When a scrubbing robot runs along a wall, this roller bears on it and keeps the deck off.
- Axis upright, 280 mm to the right of the robot's middle.
- Brush edge at 298 mm; skirt bar at 308 mm, its screw heads at 311 mm. The roller must lead them all, yet leave no more than 30 mm unscrubbed.
- It turns on a bought shoulder screw: shoulder 10 mm across and 25 long, head 16 mm across, standing on a 22 mm post.
- Side load: the robot can turn with 144 N m about its axle, 350 mm behind, so 410 N for short moments.
- Speed along the wall up to 1.2 m/s.
- Wet, never greased; it should not mark paint.
- 300 a year.

A diameter of 76 mm puts the rim at 280 + 38 = 318 mm. That is 7 mm beyond the screw heads and leaves 20 mm of floor unscrubbed.

Acetal runs on a steel shoulder without grease or a bush, barely swells in water and is smooth against paint. For 300 pieces it is turned from bar.

The bore is 10.2 mm. At 410 N the pressure is 410 / (10 × 24.4) = 1.7 MPa, which is fine for short pushes but not for steady running. The hub is 24.4 mm long on the 25 mm shoulder, so it turns freely when the screw is tight.

A small boss lifts the rim's body 4 mm off the post, and a shallow recess on top leaves room round the screw's head. The rim is 22 mm wide with 2 mm rounded edges.

The model, in CadQuery:

```python
"""Guide roller."""

import cadquery as cq

GUIDE_D = 76
ROLLER_H = 22

d = GUIDE_D
edge = 2
boss = 4

wheel = (
    cq.Workplane("XZ")
    .moveTo(5.1, 0.3)
    .lineTo(11, 0.3)
    .lineTo(11, boss)
    .lineTo(d / 2 - edge, boss)
    .tangentArcPoint((edge, edge))
    .lineTo(d / 2, boss + ROLLER_H - edge)
    .tangentArcPoint((-edge, edge))
    .lineTo(12, boss + ROLLER_H)
    .lineTo(12, 24.7)
    .lineTo(5.1, 24.7)
    .close()
    .revolve(360, (0, 0, 0), (0, 1, 0))
)

result = wheel
```
